This is the button that releases the handle of a hot-swap drive carrier. The handle is sprung and wants to fly forward; the button holds its tip until a finger presses.

Take the button's pivot as datum, x rearward, y along the carrier's front toward the free end. The pivot is a coiled spring pin, ISO 8750 1.5 x 18, between two ears 16.4 mm apart. Their 1.5 mm holes squeeze it; between them it can spring back to as much as 1.73 mm. The carrier's steel web stands at x = 2.1. The handle's tongue occupies y = -1.2 to 0.6, with its front face at x = -3.7, and leaves forward. A coil spring, 4 mm outside and 3.1 inside, stands on the web at y = 4.6. It is 5.9 mm long as fitted, pushes forward with 4.6 N there, and gains 2.3 N per mm.

When someone tugs the shut handle, its tongue pulls forward with up to 23 N, and that must not open it. Pressing should take less than 5 N. The room is 18 mm high and reaches forward to x = -6. Two per server, 100,000 a year, in air up to 35 °C.

A rocker fits the room. Its pad runs out to y = 15; pressed there, it turns 19 degrees and carries a small hook off the tongue. With the finger 11 mm out and the spring at 4.6 mm, the press ends at about 3.4 N.

The hook overlaps the tongue by 0.9 mm, from y = -0.3 to 0.6, right in front of the pivot. A 23 N pull can turn it open with at most 23 x 0.3 = 7 N·mm, while the spring holds with 4.6 x 4.6 = 21. The 1.4 mm arm behind the hook is 13 mm high and sees at most about 12 MPa.

The pad's tail meets the web at full press. A foot on the other side of the pivot meets it at rest, so the spring can't push the button too far.

It is moulded in flame-retardant PC, parted at half height with 0.6 degree draft. A 2.6 mm peg centres the spring.

The pivot's bore is too tight as drawn. It narrows from 1.75 mm at its mouths to 1.61 in the middle, where the pin can be 1.73, so the button can bind and fail to spring back. Before the mould is made, the bore must grow by 0.2 mm, to 1.95 at the mouths and 1.81 in the middle.

CAD program (CadQuery, mm):

```python
"""Carrier button. A rocker: pressing its pad swings its hook off the handle's tongue. The handle's pull passes through its pivot; tail and foot stop it on the web.
The pivot, the brief's datum, stands here at x = 27.1, y = 18.5; half height is z = 38."""

import math

import cadquery as cq

LATCH_SPRING = (4, 5.9)
SPRING_PEG = 2.6
FRAME_X = 22
CARRIER_T = 0.8
CARRIER_WEB = 29.2
CARRIER_Z = (29, 47)
CARRIER_MID = sum(CARRIER_Z) / 2
CARRIER_PIN = 1.5
BUTTON_PIVOT = (27.1, 18.5)
BUTTON_SPRING_Y = 23.1


def inset(points, distance):
    """Moves the sides of a clockwise outline inwards, keeping its corners sharp."""
    moved = []
    for i, (px, py) in enumerate(points):
        before, after = points[i - 1], points[(i + 1) % len(points)]
        a, b = math.dist(before, (px, py)), math.dist((px, py), after)
        n1 = ((py - before[1]) / a, (before[0] - px) / a)
        n2 = ((after[1] - py) / b, (px - after[0]) / b)
        k = distance / (1 + n1[0] * n2[0] + n1[1] * n2[1])
        moved.append((px + k * (n1[0] + n2[0]), py + k * (n1[1] + n2[1])))
    return moved


def drafted_disc(d, start, height, draft):
    """A disc on the pivot that narrows on its way from start."""
    r = d / 2
    end_r = r - abs(height) * math.tan(math.radians(draft))
    way = cq.Vector(0, 0, math.copysign(1, height))
    return cq.Workplane(obj=cq.Solid.makeCone(r, end_r, abs(height), cq.Vector(*BUTTON_PIVOT, start), way))


(x, y), mid, back = BUTTON_PIVOT, CARRIER_MID, CARRIER_WEB - LATCH_SPRING[1]
half_face = 13 / 2
half_hub = (CARRIER_Z[1] - CARRIER_Z[0] - 2 * CARRIER_T - 0.3) / 2
rocker = [(FRAME_X, y + 0.4), (FRAME_X, y + 15), (back + 0.85, y + 15), (back + 0.85, y + 13.6), (back, y + 13.6), (back, y + 2.3), (x - 0.5, y + 2.3), (x + 1.2, y + 1),
          (CARRIER_WEB - 0.05, y - 3), (CARRIER_WEB - 0.05, y - 5), (x + 0.6, y - 5), (x, y + 0.9), (back, y + 0.9), (back, y - 0.3), (back - 0.5, y - 0.3)]

# One half, from the parting line up
button = (
    cq.Workplane("XY", origin=(0, 0, mid))
    .polyline(rocker).close()
    .workplane(offset=half_face)
    .polyline(inset(rocker, half_face * math.tan(math.radians(0.6)))).close()
    .loft(ruled=True)
    .union(drafted_disc(4, mid, half_face, 0.6))
    .union(cq.Workplane("XY", origin=(x, y, mid)).circle(3.8 / 2).extrude(half_hub))
    .cut(drafted_disc(CARRIER_PIN + 0.25, mid + half_hub, -half_hub, 0.5))
)
button = button.mirror("XY", (0, 0, mid), union=True)

# Spring peg
peg = cq.Workplane("YZ", origin=(back - 0.5, BUTTON_SPRING_Y, mid)).circle(SPRING_PEG / 2).extrude(2)
button = button.union(peg)

result = button
```
